- Job: closes a small pneumatic swing drive's chamber, carries the rear bearing, takes both air fittings. 5,000 a year.
- Datum: rear face, z forward; angles from the top.
- Bearing: 13 outside, z −2 to 2, held by its outer ring; seal 10.7 across. A 5.9 shaft turns behind it.
- Chamber: 21 bore, z 4 to 9; rubber lips, 21.4 across free, run here.
- Front half: flat joint with O-ring at z 9; pilot 33.97, z 9 to 11; outside 37.4. Its dowel, 2.5, projects 6 at 180°, radius 14.8.
- Three M2.5 × 12 socket screws at 0, 120 and 240°, radius 14.5, heads sunk, 6 mm of thread beyond the joint.
- Barrier: tenons at radius 8.25, ±47°, 16° between end centres, 2.28 over ribs, 1.4 long, pressed. Air pockets at ±13 to 28°.
- Sensor: M3 threads at ±90°, radius 14.5.
- Two M3 side fittings with sealing rings; 8 bar.

The ports settle the layout. They sit at ±20°, close to the middle of the barrier's air pockets, and 5 mm from the rear face. A 1.5 mm drilling takes each into the bore. A 5.5 mm spot face, 0.4 deep, gives the fitting's ring a flat seat on the round body.

The piece is turned from 6061-T6 bar, milled and drilled from both sides, ported on an angle plate and anodised. The skirt is 34 inside and ends at z 10.9, 0.1 short of the front half's shoulder, so the screws close the joint at the bore.

Counterbores 3 deep sink the 2.5 mm heads and leave 6 mm under them, which gives the 6 mm of thread asked for. The top one is open to the rim as a 5 mm notch.

The bearing seat is 12.99 with a relieved shoulder. The chamber's mouth opens by 0.3 on the radius over 1 mm to lead in the lips. The tenon slots are 2.2 wide and 1.6 deep.

The model, in build123d:

```python
"""Rear housing."""

import math
from build123d import *

BODY_D = 37.4
FRONT_L = 12
REAR_L = 11
BODY_L = FRONT_L + REAR_L
EDGE = 0.2  # chamfer on outer edges
FINE_EDGE = 0.1  # chamfer at the seam and the mouths of threads
LEAD_IN = 0.3  # chamfer on the shaft hole, skirt and dowel hole
BOSS_D = 16  # centring boss
BOSS_FIT = 0.02  # h8 once anodised
BOSS_H = 2
SEAT_FIT = 0.01  # N7: the bearing seats are this much under size
SEAT_LEAD = 0.5  # length of the cone that leads a bearing in
RELIEF_D = 11  # keeps the shoulder off the bearing's seal and inner ring
RELIEF_DEPTH = 0.4
SHAFT_HOLE_D = 8  # clears the 5.9 shaft
BORE_D = 21
CHAMBER_L = 14
CHAMBER_R = 0.8  # corner between bore and end wall
FLARE, FLARE_L = 0.3, 1  # both mouths of the bore open at 17 degrees to lead the lips in; the lips follow this outline
FRONT_WALL = 5
REAR_WALL = BODY_L - FRONT_WALL - CHAMBER_L
PILOT_D = 34  # H7 in the skirt
PILOT_L = 2
SEAM_GAP = 0.1  # the skirt stays clear, so that the screws close the joint at the bore
JOINT_Z = FRONT_L + PILOT_L
DOWEL_D, DOWEL_L = 2.5, 10  # ISO 8734, m6
DOWEL_R = 14.8  # opposite the ports
DOWEL_DEPTH = 4  # in the front half; the rest finds the rear half before lips, pilot and tenons do
DOWEL_FIT = 0.01  # reamed this much under size in the front half and over size in the rear
DOWEL_DRILL, DOWEL_END_PLAY, REAM_RUN_OUT = 2.3, 0.3, 0.6
DOWEL_REACH = DOWEL_L - DOWEL_DEPTH + DOWEL_END_PLAY
M3 = 3
M3_DRILL = 2.5
M3_SINK_D = M3 + 2 * FINE_EDGE  # the countersink clears the tap's crests
DRILL_POINT = 140
RUN_OUT = 1.2  # drilled depth beyond a blind thread
HOLE_CIRCLE_D = 29
HOLE_COUNT = 3
SCREW_HOLE_D = 2.7
NOTCH_W = 5  # the top screw's counterbore is open to the rim
NOTCH_DEPTH = 3
NOTCH_MOUTH = math.sqrt(BODY_D**2 - NOTCH_W**2) / 2 - EDGE
SENSOR_HOLE_COUNT = 2  # M3, for a sensor unit or a stop kit
SENSOR_DEPTH = 5
PORT_ANGLE = 20  # to each side of the top
PORT_Z = 5  # from the rear face
SPOT_D = 5.5
SPOT_DEPTH = 0.4
PORT_DEPTH = 4.5
AIRWAY_D = 1.5
BEARING_D = 13
SEAT_D = BEARING_D - SEAT_FIT
REAR_WIDTH = 4
SLOT_R, SLOT_ANGLE, SLOT_ARC = 8.25, 47, 16  # curved slots in the end walls take the divider's tenons
SLOT_W, SLOT_DEPTH = 2.2, 1.6
PAST = 1  # how far a cutting shape runs on beyond the piece
ON_BASE = (Align.CENTER, Align.CENTER, Align.MIN)


def polar(radius, from_top):
    """A point so many degrees from +Y, toward +X."""
    return radius * math.sin(math.radians(from_top)), radius * math.cos(math.radians(from_top))


def point_length(d, angle=DRILL_POINT):
    return d / 2 / math.tan(math.radians(angle / 2))


SCREW_PLACES = [polar(HOLE_CIRCLE_D / 2, k * 360 / HOLE_COUNT) for k in range(HOLE_COUNT)]
DOWEL_PLACE = (0, -DOWEL_R)
SENSOR_PLACES = [polar(HOLE_CIRCLE_D / 2, (k + 0.5) * 360 / SENSOR_HOLE_COUNT) for k in range(SENSOR_HOLE_COUNT)]


def port_plane(side):
    """A port's spot face in the rear housing, its normal pointing out."""
    return Plane((*polar(BODY_D / 2 - SPOT_DEPTH, side * PORT_ANGLE), PORT_Z), x_dir=(0, 0, 1), z_dir=(*polar(1, side * PORT_ANGLE), 0))


def turned(points):
    """A solid of revolution about Z, from the corners of its half section."""
    with BuildPart() as solid:
        with BuildSketch(Plane.XZ):
            with BuildLine():
                Polyline(points, close=True)
            make_face()
        revolve(axis=Axis.Z)
    return solid.part


def blind_thread(depth):
    """A countersunk M3 hole down from z = 0, with its run-out and drill point."""
    drilled = depth + RUN_OUT
    return turned([(0, 0), (M3_SINK_D / 2, 0), (M3 / 2, -FINE_EDGE), (M3 / 2, -depth), (M3_DRILL / 2, -depth),
                   (M3_DRILL / 2, -drilled), (0, -drilled - point_length(M3_DRILL))])


def dowel_hole(d, depth):
    """A reamed hole down from z = 0, with its lead-in, run-out and drill point."""
    drilled = depth + REAM_RUN_OUT
    return turned([(0, 0), (d / 2 + LEAD_IN, 0), (d / 2, -LEAD_IN), (d / 2, -depth), (DOWEL_DRILL / 2, -depth),
                   (DOWEL_DRILL / 2, -drilled), (0, -drilled - point_length(DOWEL_DRILL))])


def tenon_outlines(width, arc=SLOT_ARC):
    """The two curved slots or tenons that hold one end of the divider."""
    with BuildSketch() as outlines:
        SlotArc(Edge.make_three_point_arc(*(polar(SLOT_R, SLOT_ANGLE + k * arc / 2) for k in (-1, 0, 1))), width)
        mirror(about=Plane.YZ)
    return outlines.sketch


def housing_blank(length, wall, bearing_width, joint, mouth):
    """A turned half: boss, bearing seat, chamber, the divider's slots and the given corners of its joint face, which lies at z = mouth."""
    shoulder, boss, slots = bearing_width - BOSS_H, (BOSS_D - BOSS_FIT) / 2, tenon_outlines(SLOT_W)
    with BuildPart() as half:
        with BuildSketch(Plane.XZ) as section:
            with BuildLine():
                Polyline(
                    (SEAT_D / 2 + EDGE, -BOSS_H), (boss - EDGE, -BOSS_H), (boss, EDGE - BOSS_H), (boss, 0),
                    (BODY_D / 2 - EDGE, 0), (BODY_D / 2, EDGE), (BODY_D / 2, length - FINE_EDGE), (BODY_D / 2 - FINE_EDGE, length),
                    *joint, (BORE_D / 2 + FLARE, mouth), (BORE_D / 2, mouth - FLARE_L),
                    (BORE_D / 2, wall), (SHAFT_HOLE_D / 2 + LEAD_IN, wall), (SHAFT_HOLE_D / 2, wall - LEAD_IN),
                    (SHAFT_HOLE_D / 2, shoulder + RELIEF_DEPTH), (RELIEF_D / 2, shoulder + RELIEF_DEPTH), (RELIEF_D / 2, shoulder),
                    (SEAT_D / 2, shoulder), (SEAT_D / 2, SEAT_LEAD - BOSS_H),
                    close=True,
                )
            make_face()
            fillet(section.vertices().sort_by_distance((BORE_D / 2, wall, 0))[0], CHAMBER_R)
        revolve(axis=Axis.Z)
        with BuildSketch(Plane.XY.offset(wall)):
            add(slots)
        extrude(amount=-SLOT_DEPTH, mode=Mode.SUBTRACT)
        chamfer(half.edges(Select.LAST).group_by(Axis.Z)[-1], EDGE)
    return half.part


end, floor = REAR_L - SEAM_GAP, BODY_L - JOINT_Z
skirt = [(PILOT_D / 2 + LEAD_IN, end), (PILOT_D / 2, end - LEAD_IN), (PILOT_D / 2, floor)]
blank, dowel_seat = housing_blank(end, REAR_WALL, REAR_WIDTH, skirt, floor), dowel_hole(DOWEL_D + DOWEL_FIT, DOWEL_REACH)
sensor_thread, port_thread = blind_thread(SENSOR_DEPTH), blind_thread(PORT_DEPTH)
with BuildPart() as housing:
    add(blank)
    with Locations([Location(place, (180, 0, 0)) for place in SCREW_PLACES]):
        CounterBoreHole(SCREW_HOLE_D / 2, NOTCH_W / 2, NOTCH_DEPTH, REAR_L)
    with BuildSketch():  # notch in the rim, its two edges broken
        with BuildLine():
            Polyline((0, HOLE_CIRCLE_D / 2), (NOTCH_W / 2, HOLE_CIRCLE_D / 2), (NOTCH_W / 2, NOTCH_MOUTH),
                     (NOTCH_W / 2 + PAST, NOTCH_MOUTH + PAST), (0, NOTCH_MOUTH + PAST), close=True)
        make_face()
        mirror(about=Plane.YZ)
    extrude(amount=NOTCH_DEPTH, dir=(0, 0, 1), mode=Mode.SUBTRACT)
    with Locations([Location(place, (180, 0, 0)) for place in SENSOR_PLACES]):
        add(sensor_thread, mode=Mode.SUBTRACT)
    with Locations((*DOWEL_PLACE, floor)):
        add(dowel_seat, mode=Mode.SUBTRACT)
    with Locations(port_plane(-1), port_plane(1)):  # M3 air connections for fittings with a sealing ring
        Cylinder(SPOT_D / 2, 2 * SPOT_DEPTH, align=ON_BASE, mode=Mode.SUBTRACT)
        add(port_thread, mode=Mode.SUBTRACT)
        Hole(AIRWAY_D / 2, (BODY_D - BORE_D) / 2)

result = housing.part
```
